A servo motor's rear ball bearing, 52 mm outside and 15 mm wide, must slide a little along its seat under a light spring, and this liner gives it that seat. It goes 16.5 mm deep into a cast aluminium hub, 62 mm outside, whose bore is 56 mm over the first 10.5 mm and 0.4 mm wider beyond, and has to stay tight there at 120 °C. The bearing carries about 1.2 kN sideways at peak torque; 4,000 liners are needed a year.

Steel keeps the bearing's fit, because it grows at the same rate as the bearing, whereas bare aluminium would open round it in the heat. The bush is turned from C45 tube, parted off and faced.

It is 56.08 mm outside. The hub outgrows it by about 0.056 mm from 20 to 120 °C, so 0.02 mm of grip is left. Shrinking in closes the bore: with 2 mm of steel against 3 mm of aluminium, the steel gives way by about 0.08 × 210/(210 + 420) = 0.027 mm. The design allows 0.04 mm for this, so the bore is turned to 52.04 mm and the bearing can still slide. At 16.5 mm long, the bush fills the seat and carries the whole width of the bearing. Its edges are chamfered by 0.5 mm for entry.

CAD program (FreeCAD, mm):

```python
"""Rear bearing bush."""

import FreeCAD as App
import Part
from FreeCAD import Vector

LEAD = 0.5  # lead-in chamfer
REAR_BEARING = (25, 52, 15)  # 6205
REAR_BUSH = (56, 0.08, 0.04)
BUSH_L = 16.5


def bearing_bush(bearing, seat, fit, closes):
    return sleeve(bearing[1] + closes, seat + fit, BUSH_L, LEAD)


def sleeve(bore, d, length, lead=0.0):
    """A plain ring standing on z = 0, with its edges chamfered by lead."""
    ring = Part.makeCylinder(d / 2, length).cut(Part.makeCylinder(bore / 2, length))
    if lead:
        ring = ring.makeChamfer(lead, [e for e in ring.Edges if isinstance(e.Curve, Part.Circle)])
    return ring


result = bearing_bush(REAR_BEARING, *REAR_BUSH)
Part.show(result)
```
